This deck carries a filming camera and battery and closes the guard over four 127 mm propellers on a drone. Datum: frame centre, y aft, mm.

- M3 posts below, 6 across: (±15,-100), (±15,91), (±37.5,0), (±109.5,0), (±71.8,±136.2), (±137.5,±118.9), (±158,±52).
- Motors hang at (±89.5,±70), on 16 or 19 M3 bases.
- Camera: M3 press nuts, shank 4.9, at x ±25, y -81, -20.5, 40.
- Board squares: 30.5 and 20 at y -60, -10, 60; 25.5 at y ±70.
- Battery straps, 20 wide, at y 60 and 108, through the deck at x ±18.5.
- Pegs from below, 2.8 across, up to 1.8 high: (±15,-93).
- Antennas, 6.5: (±122,0).
- Socket saddle, 21 x 9, tied on at (62.5,0).

Loads: 81 N on the deck, 15 N up per motor, 0.1 m landings at 3.2 kg. Outdoors. 120 a year. We can't cut laminates.

The deck needs a flat top, strength in landings and little mass. I mill it from 3 mm 7075-T6 sheet. Countersinks 1.8 mm deep bring the post screws flush and leave 1.2 mm of straight hole.

From below, pockets 2.2 mm deep leave a 0.8 mm skin with 1.8 mm ribs. Hubs, screw lands, side rails and the saddle's web stay solid. So does a beam on each side, 22 mm wide from the front camera nut to the deck post and 10 mm wide on past the rear nut, since a landing throws the camera's load there. The front cable opening narrows the 22 mm to 14 mm at y -62.5, and the tie slot beside it leaves 12.4 mm of metal. On the 10 mm stretch the rear nut's 4.8 mm hole leaves 5.2 mm. Reckon the strength of each stretch with the metal left there.

Each motor hub is 29 mm across, on two 9 mm spokes and a 16 mm arm. Its four slots take both bases. The nut holes are reamed to 4.8 mm for a press fit, and the nuts go in from below, so that the camera's screws pull them against the plate. The peg holes are blind, 2.2 mm deep, which keeps the deck closed above them.

CAD program (build123d, mm):

```python
"""Top plate."""

from functools import cache
from math import atan2, cos, degrees, radians, sin, sqrt
from build123d import *

PLATE = 3
HUB = (89.5, 70)
BAY_R, RIM = 65.5, 6
RING_R = BAY_R + RIM
POST_R = BAY_R + RIM / 2
RAIL_X = HUB[0] + POST_R
HUB_R, SPOKE, ARM, ARM_ANGLE = 14.5, 9, 16, 225
BOSS_R = 5
NOSE_Y, NOSE_R = -105, 26
TOP_TAIL_Y, TOP_TAIL_R = 134, 25
HUB_BLEND, RIM_BLEND, BOSS_BLEND, TIP_R = 9, 4, 4, 1.7
WEB_ROOT_R, DECK_ROOT_R, FORK_R = 9, 12, 5


def polar(r, angle, centre=HUB):
    return (centre[0] + r * cos(radians(angle)), centre[1] + r * sin(radians(angle)))


def both(points):
    """Points of the left side, with their twins on the right."""
    return [(s * x, y) for x, y in points for s in (1, -1)]


def four(points):
    """Points of the rear left bay, with their twins in the other three."""
    return both([(x, s * y) for x, y in points for s in (1, -1)])


def square(pitch, y):
    return both([(pitch / 2, y - pitch / 2), (pitch / 2, y + pitch / 2)])


UPPER_RIM = [polar(POST_R, 105), polar(POST_R, 45.5), (RAIL_X, 52)]
CHEEK_POST, TAIL_POST, DECK_POST, FORK_POST = (15, -100), (15, 91), (37.5, 0), (109.5, 0)
NOSE_POST, BLOCK_POST = (23, CHEEK_POST[1]), (22.5, 92)
UPPER_POSTS = both([CHEEK_POST, TAIL_POST, DECK_POST, FORK_POST]) + four(UPPER_RIM)
M3_CLEAR = 3.2
M3_SINK = 6.8
M2_CLEAR = 2.2
M2_SINK = 4.4
MOTOR_PITCHES, MOTOR_RELIEF = (16, 19), 6  # standard 16 x 16 and 19 x 19 motor bases, M3, measured across opposite holes
STACK_PITCH, VIDEO_PITCH, MINI_PITCH = 30.5, 25.5, 20  # standard flight board squares
TOP_STACKS_Y, TOP_VIDEO_Y = (-60, -10, 60), (-70, 70)  # the two small rear squares are free once the front strap is drawn out
MOUNT_X, MOUNT_YS = 25, (-81, -20.5, 40)  # filming camera mount, M3
PRESS_NUTS = both([(MOUNT_X, y) for y in MOUNT_YS])
NUT_HOLE_D = 4.8
ANTENNA, ANTENNA_D, ANTENNA_BOSS_R = (122, 0), 6.5, 7.5  # SMA bulkhead
LEAD_HOLE, LEAD_HOLE_D = (33, 118), 6
STRUT_BOSS, STRUT_BOSS_R, STRUT, STRUT_OFFSET = (45, 62.5), 7.5, 7.5, 2.5
STRUT_FRONT_R, STRUT_REAR_R, STRUT_ROOT_R = 25, 12, 6
KIDNEY_R, KIDNEY_END_R = 19, 4
STRAPS_Y, STRAP_SLOT_X, STRAP_SLOT = (60, 108), 18.5, (3, 22)
TIE_SLOT = (1.6, 7)
TOP_TIE_SLOTS = both([(21, y) for y in (-66, -92)])
SKIN, WALL, RIB, POCKET_R = 0.8, 1.2, 1.8, 1.6
POCKET = PLATE - SKIN
LAND, LEAST_POCKET = 2.2, 7  # left round each hole; no shorter pocket is cut
SPINE_X = VIDEO_PITCH / 2  # two ribs run fore and aft under the board holes
WAIST_RIBS = [(-MINI_PITCH, 52), (0, DECK_POST[0]), (MINI_PITCH, 52)]  # across the deck: y, and how far to each side
TOP_RIBS = [(MOUNT_YS[0], MOUNT_X), (MOUNT_YS[2], MOUNT_X), (TOP_VIDEO_Y[0], MOUNT_X), (-44, SPINE_X), (TAIL_POST[1], SPINE_X)]
LANDING_ARC = (92, 68)
SPOKE_END_R, RAIL_END_R, NOSE_PAD_R, TAIL_PAD_R, FORK_PAD_R, STRUT_PAD_R = 13, 10, 15, 10, 8, 10  # solid where members meet
BEAM, REAR_BEAM, BEAM_KNEE = 22, 10, (23, -35)  # solid under the top deck, from the camera's nuts to each deck post, for hard landings
TOP_BEAMS = [((BEAM_KNEE[0], MOUNT_YS[0]), BEAM_KNEE, BEAM), (BEAM_KNEE, DECK_POST, BEAM), (DECK_POST, (STRAP_SLOT_X, STRAPS_Y[0]), REAR_BEAM)]
LUG_REACH = 7
CHEEK_PEGS = both([(CHEEK_POST[0], CHEEK_POST[1] + LUG_REACH)])
HOLDER_X = 62.5
SADDLE_LENGTH = 21
TOUCH = 0.1  # margin in picking corners and edges
UP = (Align.CENTER, Align.CENTER, Align.MIN)


def blend(radius, *places):
    """Rounds the corner of the open sketch that is nearest to each place."""
    for place in places:
        fillet(vertices().sort_by_distance(Vector(place))[0], radius)


def corners(near, within):
    """The sharp corners of the open sketch that lie within a distance of any of the points."""
    found = []
    for corner in vertices():
        if any((Vector(corner) - Vector(p)).length < within for p in near):
            ways = [e.tangent_at(t) for e in edges() for t in (0, 1) if (e.position_at(t) - Vector(corner)).length < 1e-4]
            if ways[0].cross(ways[1]).length > 0.02:
                found.append(corner)
    return found


def bosses(tiers, mode=Mode.ADD):
    """A round boss at each rim post; a staggered pair shares a long one."""
    for posts in zip(*tiers):
        if len(posts) == 1:
            with Locations(*posts):
                Circle(BOSS_R, mode=mode)
        else:
            SlotCenterPoint((Vector(posts[0]) + Vector(posts[1])) / 2, posts[0], 2 * BOSS_R, mode=mode)


def quarter_outline(end_y, end_r, tiers):
    """A quarter of a plate before its windows are cut."""
    with BuildSketch() as quarter:
        with Locations(HUB):
            Circle(RING_R)
        Rectangle(HUB[0] + RING_R, HUB[1], align=Align.MIN)
        Rectangle(HUB[0], end_y, align=Align.MIN)
        Rectangle(4 * RING_R, 4 * RING_R, align=Align.MIN, mode=Mode.INTERSECT)
        blend(end_r, (HUB[0] - sqrt(RING_R**2 - (end_y - HUB[1]) ** 2), end_y))
        bosses(tiers)
        fillet(corners(sum(tiers, []), BOSS_R + TOUCH), BOSS_BLEND)
    return quarter.sketch


def fork_window(antenna):
    """The opening between two rings and the side rail."""
    with BuildSketch() as window:
        with Locations((HUB[0], 0)):
            Rectangle(BAY_R, 2 * HUB[1], align=(Align.MIN, Align.CENTER))
        with Locations(HUB, (HUB[0], -HUB[1])):
            Circle(RING_R, mode=Mode.SUBTRACT)
        if antenna:
            with Locations(ANTENNA):
                Circle(ANTENNA_BOSS_R, mode=Mode.SUBTRACT)
            add(faces().sort_by(SortBy.AREA)[-1], mode=Mode.REPLACE)
            fillet(corners([ANTENNA], ANTENNA_BOSS_R + TOUCH), BOSS_BLEND)
        else:
            blend(FORK_R, (HUB[0], 0))
        fillet(corners([(RAIL_X, HUB[1]), (RAIL_X, -HUB[1])], HUB[1] / 2), TIP_R)
    return window.sketch


def strut_frame():
    """Origin on the strut's boss, x along the arm toward the hub."""
    return Location(STRUT_BOSS, ARM_ANGLE - 180)


def motor_bay(tiers, strut_r=None):
    """The three windows round a motor hub. On the top plate a strut closes the inner one early."""
    spokes = UPPER_RIM[::2]
    with BuildSketch() as bay:
        with Locations(HUB):
            Circle(BAY_R)
            Rectangle(BAY_R, BAY_R, align=Align.MAX)
            Circle(HUB_R, mode=Mode.SUBTRACT)
        with Locations(*[Location(HUB, degrees(atan2(y - HUB[1], x - HUB[0]))) for x, y in spokes]):
            Rectangle(RING_R, SPOKE, align=(Align.MIN, Align.CENTER), mode=Mode.SUBTRACT)
        with Locations(Location(HUB, ARM_ANGLE)):
            Rectangle(2 * RING_R, ARM, align=(Align.MIN, Align.CENTER), mode=Mode.SUBTRACT)
        blend(WEB_ROOT_R, (HUB[0] - BAY_R + ARM, 0))
        if strut_r:
            with Locations(strut_frame() * Pos(STRUT_OFFSET, -ARM - ARM / 2)):
                Rectangle(BAY_R, BAY_R, align=(Align.MAX, Align.MIN), mode=Mode.SUBTRACT)
            blend(STRUT_ROOT_R, polar(ARM, ARM_ANGLE + 90, STRUT_BOSS))
            blend(strut_r, polar(2 * ARM, ARM_ANGLE - 90, STRUT_BOSS))
            with Locations(STRUT_BOSS):
                Circle(STRUT_BOSS_R, mode=Mode.SUBTRACT)
            fillet(corners([STRUT_BOSS], STRUT_BOSS_R + TOUCH), BOSS_BLEND)
        else:
            blend(DECK_ROOT_R, (0, ARM))
        fillet(corners([HUB], HUB_R + TOUCH), HUB_BLEND)
        fillet(corners(spokes, SPOKE), RIM_BLEND)
        bosses([tier[1:2] for tier in tiers], Mode.SUBTRACT)
        fillet(corners([tier[1] for tier in tiers], BOSS_R + TOUCH), BOSS_BLEND)
    return bay.sketch


def kidney():
    """The cable opening between deck and strut."""
    with BuildSketch() as opening:
        with Locations(STRUT_BOSS):
            Circle(KIDNEY_R)
        with Locations(strut_frame() * Pos(STRUT_OFFSET - STRUT, 0)):
            Rectangle(BAY_R, BAY_R, align=(Align.MIN, Align.CENTER), mode=Mode.SUBTRACT)
        with Locations(STRUT_BOSS):
            Circle(STRUT_BOSS_R, mode=Mode.SUBTRACT)
        fillet(corners([STRUT_BOSS], STRUT_BOSS_R + TOUCH), BOSS_BLEND)
        fillet(corners([STRUT_BOSS], KIDNEY_R + TOUCH), KIDNEY_END_R)
    return opening.sketch


def whole_plate(tail, nose, rear_windows, front_windows, fork):
    """Joins the quarters of a plate and mirrors them about the craft's centre line."""
    with BuildSketch() as plate:
        add(nose)
        add(front_windows, mode=Mode.SUBTRACT)
        mirror(about=Plane.XZ, mode=Mode.REPLACE)
        add(tail)
        add(rear_windows, mode=Mode.SUBTRACT)
        add(fork, mode=Mode.SUBTRACT)
        mirror(about=Plane.YZ)
    return plate.sketch


def motor_mounts():
    """Shaft relief and four slots at each hub."""
    near, far = (pitch / 2 for pitch in MOTOR_PITCHES)
    with BuildSketch() as mounts:
        with Locations(*four([HUB])):
            Circle(MOTOR_RELIEF / 2)
            with PolarLocations((near + far) / 2, 4):
                SlotCenterToCenter(far - near, M3_CLEAR)
    return mounts.sketch


def slots(places, width, length):
    """Round-ended slots that run fore and aft."""
    with BuildSketch() as cut:
        with Locations(*places):
            SlotOverall(length, width, rotation=90)
    return cut.sketch


def drill(places, d, sink=None, face=PLATE):
    """Through holes in the open plate, countersunk at 90 degrees from the given face if sink is set."""
    with Locations(*[Location((x, y, face), (0 if face else 180, 0, 0)) for x, y in places]):
        if sink:
            CounterSinkHole(d / 2, sink / 2, PLATE, counter_sink_angle=90)
        else:
            Hole(d / 2, PLATE)


def board_holes(stacks_y, video_y):
    """The M3 and the M2 holes of a deck's board patterns."""
    m3 = [p for y in stacks_y for p in square(STACK_PITCH, y)]
    m2 = [p for y in stacks_y for p in square(MINI_PITCH, y)] + [p for y in video_y for p in square(VIDEO_PITCH, y)]
    return m3, m2


def solid_rim(start, sweep):
    """The same arc of all four rims, with room for a pocket's corner beside it."""
    with BuildSketch() as rim:
        with BuildLine(mode=Mode.PRIVATE) as middle:
            CenterArc(HUB, POST_R, start, sweep)
        SlotArc(middle.edge(), RIM + 2 * POCKET_R)
        mirror(about=Plane.XZ)
        mirror(about=Plane.YZ)
    return rim.sketch


def grown(outline, by):
    """The face inside a closed outline of straights and arcs, moved out all round; its corners come out round."""
    run, path = outline.order_edges(), []
    points = [edge @ t for edge in run for t in (0, 0.5)]
    side = by if sum(a.cross(b).Z for a, b in zip(points, points[1:] + points[:1])) > 0 else -by

    def beside(point, heading):
        return point + heading.normalized().cross(Vector(0, 0, side))

    for edge, following in zip(run, run[1:] + run[:1]):
        start, middle, end, onward = (beside(e @ t, e % t) for e, t in ((edge, 0), (edge, 0.5), (edge, 1), (following, 0)))
        corner = (end - onward).length > TOUCH / 10
        end = end if corner else onward
        path.append(Edge.make_line(start, end) if edge.geom_type == GeomType.LINE else Edge.make_three_point_arc(start, middle, end))
        if corner:
            path.append(Edge.make_three_point_arc(end, beside(edge @ 1, edge % 1 + following % 0), onward))
    return Face(Wire(path))


def pockets(underside, ribs=(), pads=(), beams=(), arcs=(), rails=False):
    """All of a plate's underside but its walls, ribs, beams, lands and pads, and the parts of its rim that take landings and knocks.
    What stays is drawn POCKET_R too large, and the pockets are grown by as much, which rounds their corners."""
    pads = [*pads, (four([HUB]), HUB_R), (four(UPPER_RIM[:1]), SPOKE_END_R), (four(UPPER_RIM[2:]), RAIL_END_R),
            (both([NOSE_POST]), NOSE_PAD_R), (both([BLOCK_POST]), TAIL_PAD_R), (both([FORK_POST]), FORK_PAD_R)]
    holes = [wire.edge() for wire in underside.inner_wires() if len(wire.edges()) == 1]
    lands = [(p, r) for places, r in pads for p in places] + [(hole.arc_center, hole.radius + LAND) for hole in holes]
    walls = [grown(wire, WALL + POCKET_R) for wire in underside.inner_wires() if len(wire.edges()) > 1]
    rims, rib = [solid_rim(*arc) for arc in (LANDING_ARC, *arcs)], RIB + 2 * POCKET_R
    with BuildSketch() as field:
        add(grown(underside.outer_wire(), -WALL - POCKET_R))
        add(walls + rims, mode=Mode.SUBTRACT)
        add([Pos(place) * Circle(r + POCKET_R, mode=Mode.PRIVATE) for place, r in lands], mode=Mode.SUBTRACT)
        with Locations(*both([(SPINE_X, 0)])):
            Rectangle(rib, 4 * RING_R, mode=Mode.SUBTRACT)
        for y, reach in (*WAIST_RIBS, *ribs):
            SlotCenterPoint((0, y), (reach, y), rib, mode=Mode.SUBTRACT)
        for start, end, width in beams:
            for a, b in zip(both([start]), both([end])):
                SlotCenterPoint((Vector(a) + Vector(b)) / 2, b, width + 2 * POCKET_R, mode=Mode.SUBTRACT)
        if rails:
            with Locations(*both([(RAIL_X, 0)])):
                Rectangle(RIM + 2 * POCKET_R, 2 * UPPER_RIM[2][1], mode=Mode.SUBTRACT)
    return [grown(face.outer_wire(), POCKET_R) for face in field.faces() if face.bounding_box().diagonal + 2 * POCKET_R > LEAST_POCKET]


@cache
def make_top_plate():
    tiers = [UPPER_RIM]
    opening = kidney()
    outline = whole_plate(quarter_outline(TOP_TAIL_Y, TOP_TAIL_R, tiers), quarter_outline(-NOSE_Y, NOSE_R, tiers),
                          motor_bay(tiers, STRUT_REAR_R) + opening, motor_bay(tiers, STRUT_FRONT_R) + opening, fork_window(antenna=True))
    cuts = [motor_mounts(), slots(both([(STRAP_SLOT_X, y) for y in STRAPS_Y]), *STRAP_SLOT), slots(TOP_TIE_SLOTS, *TIE_SLOT)]
    m3, m2 = board_holes(TOP_STACKS_Y, TOP_VIDEO_Y)
    pads = [(four([STRUT_BOSS]), STRUT_PAD_R), (both([(HOLDER_X, 0)]), SADDLE_LENGTH / 2)]  # the outlet's ties bear on a solid web
    with BuildPart() as plate:
        extrude(outline, PLATE, dir=(0, 0, 1))
        for cut in cuts:
            extrude(cut, PLATE, mode=Mode.SUBTRACT)
        drill(UPPER_POSTS + m3, M3_CLEAR, M3_SINK)
        drill(m2, M2_CLEAR, M2_SINK)
        drill(PRESS_NUTS, NUT_HOLE_D)
        drill(four([STRUT_BOSS]), M3_CLEAR)
        drill(both([ANTENNA]), ANTENNA_D)
        drill(both([LEAD_HOLE]), LEAD_HOLE_D)
        extrude(pockets(faces().sort_by(Axis.Z)[0], TOP_RIBS, pads, TOP_BEAMS, rails=True), POCKET, dir=(0, 0, 1), mode=Mode.SUBTRACT)
        with Locations(*CHEEK_PEGS):
            Cylinder(M3_CLEAR / 2, POCKET, align=UP, mode=Mode.SUBTRACT)
    return plate.part


result = make_top_plate()
```
